Hard landings are normal for this rental quadcopter, and this part is its spring. One stands across the hull at the front and one at the rear, joining the belly to a skid on each side; 1,000 a year.

Datum: the belly's underside on the centre line. Two shoulder screws at x = ±35 hold the part, each with a shoulder 6 in diameter and 8 long. On each shoulder sit two rubber pads, 12 across and 3 thick, one above and one below the part. The skids' axes lie at x = ±159.5, 198.8 below the belly. Each foot bracket leans outward by 12.5° and takes the leg from 16.5 above the skid's axis, with M2.5 screws 23.5 and 35 above it.

A flat landing puts 1.97 J into each leg, and nothing may stay bent. The plastic belly must not be pried.

A leg must store 1.97 J and come back straight, so I want a long, thin strip of strong metal. It is 7075-T6, 3.42 thick, cut flat by laser and then bent: level under the belly, a short knee, and a sweeping arch of radius 123 into the straight leg.

Summing the bending along the strip gives about 3.3 N/mm a leg, so the landing makes 114 N and 35 mm of travel. Between the screws the moment is constant, 114 x 124.5 = 14.2 N m. The strip is 19 mm wide there, for about 385 MPa, or some 420 once the feet have spread. That is below 7075's yield of about 500 and above 6061's. It tapers to 15 toward the legs, where the moment falls.

Lobes 26 across make up for the 6.6 screw holes. The strip floats 2.3 from the belly between squeezed pads, so it can rock without prying.

The part in build123d (millimetres):

```python
"""Bow. The origin is on the centre line, in the middle of the strip's thickness, 4 below the belly's underside; z is up."""

from math import cos, radians, sin
from build123d import *

BELLY = 207
BOW_Y, BOW_W, BOW_T, BOW_SCREWS = 116, 15, 3.42, 70
BOW_WIDE, BOW_TAPER_END, BOW_LOBE_D, BOW_LOBE_R, BOW_HOLE_D = 19, 93, 26, 6, 6.6          # wider under the belly, where it is bent most
BOW_SHOULDER = (6, 8)
BOW_GAP = (BOW_SHOULDER[1] - BOW_T) / 2
BOW_FLAT, KNEE_R, KNEE_ANGLE, KNEE_RUN, ARCH_R, LEG_LEAN = 48, 20, 20, 4, 123, 12.5       # along the strip's middle
FOOT_RING_D = 16.4
LEG_END = 16.5
FOOT_SCREWS = (23.5, 35)
LEG_ANGLE = 90 - LEG_LEAN
ARCH_END_X = BOW_FLAT + KNEE_R * sin(radians(KNEE_ANGLE)) + KNEE_RUN * cos(radians(KNEE_ANGLE)) + ARCH_R * (sin(radians(LEG_ANGLE)) - sin(radians(KNEE_ANGLE)))
ARCH_DROP = KNEE_R * (1 - cos(radians(KNEE_ANGLE))) + KNEE_RUN * sin(radians(KNEE_ANGLE)) + ARCH_R * (cos(radians(KNEE_ANGLE)) - cos(radians(LEG_ANGLE)))
BOW_Z, SKID_Z = BELLY - BOW_GAP - BOW_T / 2, FOOT_RING_D / 2
LEG_RUN = (BOW_Z - ARCH_DROP - SKID_Z) / cos(radians(LEG_LEAN))      # from the arch to the skid's axis
SKID_X = ARCH_END_X + LEG_RUN * sin(radians(LEG_LEAN))
M25_CLEAR = 2.9


def disc(plane, d, spots=((0, 0),)):
    with BuildSketch(plane) as sketch:
        with Locations(*spots):
            Circle(d / 2)
    return sketch.sketch


def foot_place(side, end, z=0):
    """On the skid's axis, with z up the leg and x outward."""
    return Pos(side * SKID_X, end * BOW_Y, SKID_Z - z) * Rot(0, 0, 90 - 90 * side) * Rot(0, -LEG_LEAN, 0)


def bow_plan(taper_end, half):
    """The strip from above, or in the flat: it narrows toward the legs, and has a lobe round each screw."""
    with BuildSketch() as plan:
        Polygon((0, 0), (half, 0), (half, BOW_W / 2), (taper_end, BOW_W / 2), (BOW_FLAT, BOW_WIDE / 2), (0, BOW_WIDE / 2), align=None)
        mirror(about=Plane.XZ)
        with Locations((BOW_SCREWS / 2, 0)):
            Circle(BOW_LOBE_D / 2)
        fillet(plan.vertices().filter_by_position(Axis.X, 1, BOW_FLAT - 1), BOW_LOBE_R)
        with Locations((BOW_SCREWS / 2, 0)):
            Circle(BOW_HOLE_D / 2, mode=Mode.SUBTRACT)
        mirror(about=Plane.YZ)
    return plan.sketch


plan = bow_plan(BOW_TAPER_END, SKID_X + BOW_W)
with BuildPart() as bow:
    with BuildSketch(Plane.XZ):
        with BuildLine():
            line = Line((0, 0), (BOW_FLAT, 0))
            line = JernArc(line @ 1, line % 1, KNEE_R, -KNEE_ANGLE)
            line = PolarLine(line @ 1, KNEE_RUN, -KNEE_ANGLE)
            line = JernArc(line @ 1, line % 1, ARCH_R, KNEE_ANGLE - LEG_ANGLE)
            PolarLine(line @ 1, LEG_RUN - LEG_END, -LEG_ANGLE)
            offset(amount=BOW_T / 2, kind=Kind.INTERSECTION, mode=Mode.REPLACE)
        make_face()
        split(bisect_by=Plane.YZ)
    extrude(amount=BOW_LOBE_D, both=True)
    extrude(plan, BOW_Z, both=True, mode=Mode.INTERSECT)
    leg = Plane(foot_place(1, 0, BOW_Z))
    split(bisect_by=leg.offset(LEG_END))
    extrude(disc(Plane(leg.origin, x_dir=leg.z_dir, z_dir=leg.x_dir), M25_CLEAR, [(v, 0) for v in FOOT_SCREWS]), BOW_T, both=True, mode=Mode.SUBTRACT)
    mirror(about=Plane.YZ)

result = bow.part
```
